This is a quadcopter's hood, 10,000 a year, for outdoor use in dew. Heights are from the ground; the nose is at -y. It meets the belly at 76 mm, on an outline 79 mm wide and 116 mm long. Tapping screws, 2.2 x 8 mm, come up through a 1 mm plate, whose top is at 79.5, at (±13, 41) and (±26.3, -43). Arms 8.2 mm wide leave on the diagonals, their tops at 78.5.

The battery, 45.2 x 63.4 mm and centred at y = -8.5, is lifted out through the roof; its top is at 116.4. The battery's cover hooks under the opening's front edge. Behind, its 15 mm wide latch catches under an edge at y = 31.1, and a thumb must reach it.

An antenna tower, 35.2 mm wide with its back at y = -43.6, stands on the nose at 80.6. Two screws at (±10.5, -54) hold it at 108. A four-core lead runs from it down into the hood at (0, -50.5). The tower takes 20 N forward at 181. Radio antennas stick inside the walls.

Radio has to pass the walls, so the hood is plastic: PC-ABS, moulded with 1.2 mm walls. The flanks lean inward toward the roof, which gives the mould its draft.

The hatch leaves the battery about 0.35 mm a side, with a rim 1.5 mm thick. Behind it a recess 16 mm wide makes room for a thumb. The latch passes through the recess's floor and catches under its edge.

The tower stands in a recess in the nose, whose floor is thickened to 2 mm. A 20 N knock acts 100 mm above it and tips the tower about an edge some 12 mm ahead of the screws: 20 x 100/12/2 = about 83 N on each. Two hollow pillars, 8 mm across at the foot, take that pull; it has to be tested.

Four bosses with 1.8 mm pilot holes take the frame's screws, each tied to the wall beside it. Collars cover the arm roots with 0.25 mm of play.

The part in CadQuery (millimetres):

```python
"""Upper shell."""

import math
import cadquery as cq

ARM_ANGLES = (225, 315, 45, 135)  # rotors 1 to 4; 1 and 3 turn anticlockwise seen from above
WALL = 1.2
DRAFT = 1
ARM_Z, ARM_T, ARM_W = 75.5, 3, 8.2
ARM_TOP = ARM_Z + ARM_T
PILOT_D = 1.8
TAPPING_CLEAR = 2.5
PLATE_T = 1
PLATE_TOP = ARM_TOP + PLATE_T
SEAM_Z = 76
BELT_TOP = 79.5
ROOF_Z = 117
BELT = ((29, 46), (39.5, 35.5), (39.5, -25), (39.5, -36), (39.5, -47), (22, -64), (16, -70))
SHOULDER = ((24.5, 40.5), (31.5, 33.5), (32.3, -11), (29.8, -20), (30, -35), (24, -48), (16, -53))
ROOF = ((20, 25.5), (24.2, 22.5), (25.4, -12), (25.3, -20), (24.6, -38), (20.5, -50), (15.5, -52))
FLANKS = ((82.5, ((28.6, 45.5), (38.8, 35.3), (38.8, -23.5), (37.6, -34), (35.3, -43), (22.3, -58.3), (16, -62))),
          (97, ((26.5, 43), (35.2, 34.4), (35.5, -17.5), (32.2, -27), (31.3, -38), (23.1, -53), (16, -57.3))),
          (111.5, SHOULDER))
DECK = ((112.8, ((23.8, 39.2), (30.3, 32.8), (31, -11), (28.9, -20), (29.1, -35.3), (23.4, -48.2), (15.9, -52.7))),
        (113.4, ((23, 27), (28.6, 23.5), (30, -11), (28.4, -20), (28.5, -35.6), (23, -48.4), (15.8, -52.6))))
CORNER_RUN = 2.2
COLLAR_FROM, COLLAR_END, COLLAR_W, BAND_STATION, BAND_W, BAND_H, BAND_SLOT = 46, 70.5, 10.6, 67, 2.6, 0.5, (1, 6)
COLLAR_PLAY = 0.25
SHELL_BOSSES, BOSS_D, PILOT_DEPTH = ((-13, 41), (13, 41), (-26.3, -43), (26.3, -43)), 4.4, 10
HATCH = (46, 64.2, 4)
HATCH_Y = -8.5
COAMING_Z = 114.2
COAMING_T = 1.5  # at the nose the hatch's rim is one with the wall behind the antenna holder
HATCH_REAR = HATCH_Y + HATCH[1] / 2
COVER_PIVOT = -41
COVER_TILT = 4
RECESS_W, RECESS_Z, LEDGE_Y = 16, 110.5, 31.1
HOLDER_Z = 80.6
HOLDER_W = 35.2
HOLDER_BACK = -43.6
PILLARS, PILLAR_D, PILLAR_TOP, SEAT_FLOOR = ((-10.5, -54), (10.5, -54)), 8, 108, 2
DECK_HOLE_Y = -50.5


def polar(radius, angle, z=0):
    a = math.radians(angle)
    return (radius * math.cos(a), radius * math.sin(a), z)


def across(angle, station):
    """The plane square to an arm: x runs sideways, y up, the normal outward."""
    return cq.Plane(origin=polar(station, angle), xDir=polar(1, angle + 90), normal=polar(1, angle))


def both_sides(half):
    return [*((-x, y) for x, y in half), *half[::-1]]


def patch(x0, x1, width, z, height, taper, angle=0):
    """A drafted block on a level rectangle from x0 to x1 along the direction angle."""
    draw_in = 2 * abs(height) * math.tan(math.radians(taper))
    plane = cq.Plane(origin=polar((x0 + x1) / 2, angle, z), xDir=polar(1, angle), normal=(0, 0, 1))
    return (
        cq.Workplane(plane)
        .rect(x1 - x0, width)
        .workplane(offset=height)
        .rect(x1 - x0 - draw_in, width - draw_in)
        .loft(ruled=True)
    )


def outline(z, half, inset=0):
    """A level section of the body with soft corners, drawn in by inset."""
    p = [cq.Vector(x, y, z) for x, y in both_sides(half)]
    ways = [(b - a).normalized() for a, b in zip(p, p[1:] + p[:1])]
    inward = [cq.Vector(-w.y, w.x, 0) for w in ways]
    p = [q + (inward[k - 1] + inward[k]) * (inset / (1 + inward[k - 1].dot(inward[k]))) for k, q in enumerate(p)]
    runs = [min(CORNER_RUN, 0.4 * (b - a).Length) for a, b in zip(p, p[1:] + p[:1])]
    edges = []
    for k, q in enumerate(p):
        edges.append(cq.Edge.makeBezier([q - ways[k - 1] * runs[k - 1], q, q + ways[k] * runs[k]]))
        edges.append(cq.Edge.makeLine(q + ways[k] * runs[k], p[(k + 1) % len(p)] - ways[k] * runs[k]))
    return cq.Wire.assembleEdges(edges)


def flank_body(inset):
    """The upper body from the seam to the roof; with an inset, the room inside it."""
    drop = 0.9 * inset
    belt = cq.Solid.makeLoft([outline(SEAM_Z - inset, BELT, inset - 0.05), outline(BELT_TOP - drop / 2, BELT, inset), outline(FLANKS[0][0] - drop / 2, FLANKS[0][1], inset)], True)
    flanks = cq.Solid.makeLoft([outline(z - drop / 2, half, inset) for z, half in FLANKS])
    deck = cq.Solid.makeLoft([outline(FLANKS[-1][0] - drop / 2, SHOULDER, inset), *(outline(z - drop * 1.1, half, 1.2 * inset) for z, half in DECK), outline(ROOF_Z - inset, ROOF, 1.2 * inset)], True)
    return cq.Workplane(obj=belt).union(flanks).union(deck)


def holder_seat(grow):
    """The nose's recess for the antenna holder. Its floor is thicker than the walls, since the tower stands on it."""
    return patch(-HOLDER_BACK - 0.1 - grow, 90, HOLDER_W - 0.4 + 2 * grow, HOLDER_Z - grow * SEAT_FLOOR / WALL, 45, -DRAFT / 2, -90)


def rounded(width, height, radius):
    return cq.Sketch().rect(width, height).vertices().fillet(radius)


def hatch(grow, z):
    return cq.Workplane("XY", origin=(0, HATCH_Y, z)).placeSketch(
        rounded(HATCH[0] + 2 * grow, HATCH[1] + 2 * grow, HATCH[2] + grow)
    )


def thumb_recess(grow):
    """The hollow in the rear deck round the cover's latch."""
    return patch(HATCH_REAR - 2, 50, RECESS_W + 2 * grow, RECESS_Z - grow, 10, -DRAFT, 90)


def nose_relief(grow):
    """The roof falls away under the cover's nose, which dips as its tail is lifted."""
    top, run = ROOF_Z - grow, 15
    return (
        cq.Workplane("YZ")
        .polyline([(COVER_PIVOT, top), (COVER_PIVOT, top + 5), (COVER_PIVOT - run, top + 5), (COVER_PIVOT - run, top - run * math.tan(math.radians(COVER_TILT)))])
        .close()
        .extrude(40, both=True)
    )


def make_upper_shell():
    top = ARM_TOP + COLLAR_PLAY + 1

    room = (
        flank_body(WALL)
        .cut(holder_seat(WALL))
        .cut(hatch(COAMING_T, COAMING_Z).extrude(6, taper=-DRAFT))
        .cut(thumb_recess(WALL))
        .cut(nose_relief(WALL))
    )
    boss_h = ROOF_Z - PLATE_TOP - 2
    boss_top_r = BOSS_D / 2 + boss_h * math.tan(math.radians(DRAFT / 2))
    boss = patch(0, 7, BOSS_D - 1.4, PLATE_TOP, boss_h, -DRAFT / 2).union(
        cq.Solid.makeCone(BOSS_D / 2, boss_top_r, boss_h, cq.Vector(0, 0, PLATE_TOP))
    )
    for x, y in SHELL_BOSSES:  # each boss is tied to the wall beside it
        turn = 90 if y > 0 else -90 + math.copysign(55, x)
        room = room.cut(boss.rotate((0, 0, 0), (0, 0, 1), turn).translate((x, y, 0)))

    shell = flank_body(0).cut(holder_seat(0)).cut(thumb_recess(0)).cut(nose_relief(0))
    for angle in ARM_ANGLES:  # collars over the arms, each with a slotted band
        collar = (
            cq.Workplane(across(angle, COLLAR_END))
            .polyline(both_sides(((COLLAR_W / 2 - 0.5, top), (COLLAR_W / 2 - 0.1, top - 0.4), (COLLAR_W / 2, SEAM_Z))))
            .close()
            .extrude(COLLAR_FROM - COLLAR_END)
        )
        band = patch(BAND_STATION - BAND_W / 2, BAND_STATION + BAND_W / 2, COLLAR_W - 2, top, BAND_H, 20, angle)
        slot = patch(BAND_STATION - BAND_SLOT[0] / 2, BAND_STATION + BAND_SLOT[0] / 2, BAND_SLOT[1], top - 0.1, 2 * BAND_H, -5, angle)
        shell = shell.union(collar).union(band).cut(slot)
    shell = shell.cut(room)
    for angle in ARM_ANGLES:
        shell = shell.cut(patch(COLLAR_FROM, COLLAR_END + 1, ARM_W + 2 * COLLAR_PLAY, ARM_TOP + COLLAR_PLAY, -4, -DRAFT, angle))
    shell = shell.cut(hatch(-0.05, RECESS_Z - 2).extrude(ROOF_Z - RECESS_Z + 3, taper=-DRAFT / 2))
    shell = shell.cut(patch(HATCH_REAR - 2, LEDGE_Y, RECESS_W, RECESS_Z, -2, DRAFT, 90))  # the latch passes the recess's floor, and catches under its edge
    for x, y in SHELL_BOSSES:
        shell = shell.cut(cq.Solid.makeCone(PILOT_D / 2, PILOT_D / 2 - 0.09, PILOT_DEPTH, cq.Vector(x, y, PLATE_TOP)))

    # Hollow pillars carry the antenna holder's screws
    for x, y in PILLARS:
        shell = shell.union(cq.Solid.makeCone(PILLAR_D / 2, PILLAR_D / 2 - 0.4, PILLAR_TOP - HOLDER_Z, cq.Vector(x, y, HOLDER_Z)))
    hollow_z = HOLDER_Z - SEAT_FLOOR - 0.1
    for x, y in PILLARS:
        shell = shell.cut(cq.Solid.makeCone(PILLAR_D / 2 - WALL, PILLAR_D / 2 - WALL - 0.4, PILLAR_TOP - 1.5 - hollow_z, cq.Vector(x, y, hollow_z)))
    shell = shell.cut(
        cq.Workplane("XY", origin=(0, 0, PILLAR_TOP - 1.5))
        .pushPoints(PILLARS)
        .circle(TAPPING_CLEAR / 2)
        .extrude(2, both=True)
    )
    return shell.cut(
        cq.Workplane("XY", origin=(0, DECK_HOLE_Y, HOLDER_Z))
        .placeSketch(rounded(9, 6, 2))
        .extrude(-SEAT_FLOOR - 0.2)
    )


result = make_upper_shell()
```
